Job: the hinge pin on which a chair's seat rocks through 15 degrees, many times an hour.

Everything is symmetrical about the mid-plane. Two oiled sintered bushes with 12 mm bores sit in the fixed housing, each from 27 to 35 mm out. Outside them stand the seat plate's two walls, from 35.6 to 39 mm out, with 12.2 mm holes. The pin goes in from one side after the rest is in place, and must not work its way out. It has to come out again for service.

The worst load comes when the recline is locked and someone pushes hard on the back: 8 kN across the pin, nearly all at one end, between a bush and the wall next to it. Dry indoor air; 20,000 a year.

From the middle of a bush to the middle of the wall beside it is 6.3 mm. With 8 kN there, an 11.9 mm pin bends to 8,000 × 6.3 / 165 = 305 MPa. I want far more than that in hand, and a surface that wears well in the bushes, so the pin is 23MnB4 bolt steel hardened to 30 HRC.

The diameter leaves about 0.1 mm in the bushes, less the 8 µm of zinc on each side. A head of 18 × 3.6 mm stops one end. At the other a groove, 10 mm in diameter and 1.25 wide, takes a standard clip that comes off for service. Head and clip stand 78.8 mm apart round 78 mm of seat plate, so nothing binds.

The head is cold formed and the groove rolled, so hardly any steel is wasted. A 0.75 mm chamfer leads the tip through four bores.

The model, in OpenSCAD:

```openscad
// Pivot pin. Z = 0 is the underside of the head, which lies against a seat plate wall 39 mm out from the mid-plane; the shank runs to -Z.

$fn = 96;

CHANNEL_W = 78;
PIVOT_D = 11.9;
PIVOT_HEAD = [18, 3.6];
PIVOT_GROOVE = 10;
PIVOT_CLIP = [20, 1.2];

PIVOT_GRIP = CHANNEL_W + 0.8;
PIVOT_L = CHANNEL_W + 6;
PIVOT_GROOVE_W = PIVOT_CLIP[1] + 0.05;

head = PIVOT_HEAD[0];
head_h = PIVOT_HEAD[1];
d = PIVOT_D;
groove = -PIVOT_GRIP;

shank_chamfer = 0.75;
head_chamfer = 1;
eps = 0.01;

module shank() {
    // runs eps into the head
    rotate_extrude()
        polygon([
            [0, -PIVOT_L],
            [d / 2 - shank_chamfer, -PIVOT_L],
            [d / 2, -PIVOT_L + shank_chamfer],
            [d / 2, eps],
            [0, eps]
        ]);
}

module ring() {
    translate([0, 0, groove - PIVOT_GROOVE_W])
        linear_extrude(PIVOT_GROOVE_W)
            difference() {
                circle(d = d + 2);
                circle(d = PIVOT_GROOVE);
            }
}

module pin_head() {
    rotate_extrude()
        polygon([
            [0, 0],
            [head / 2, 0],
            [head / 2, head_h - head_chamfer],
            [head / 2 - head_chamfer, head_h],
            [0, head_h]
        ]);
}

union() {
    difference() {
        shank();
        ring();
    }
    pin_head();
}
```
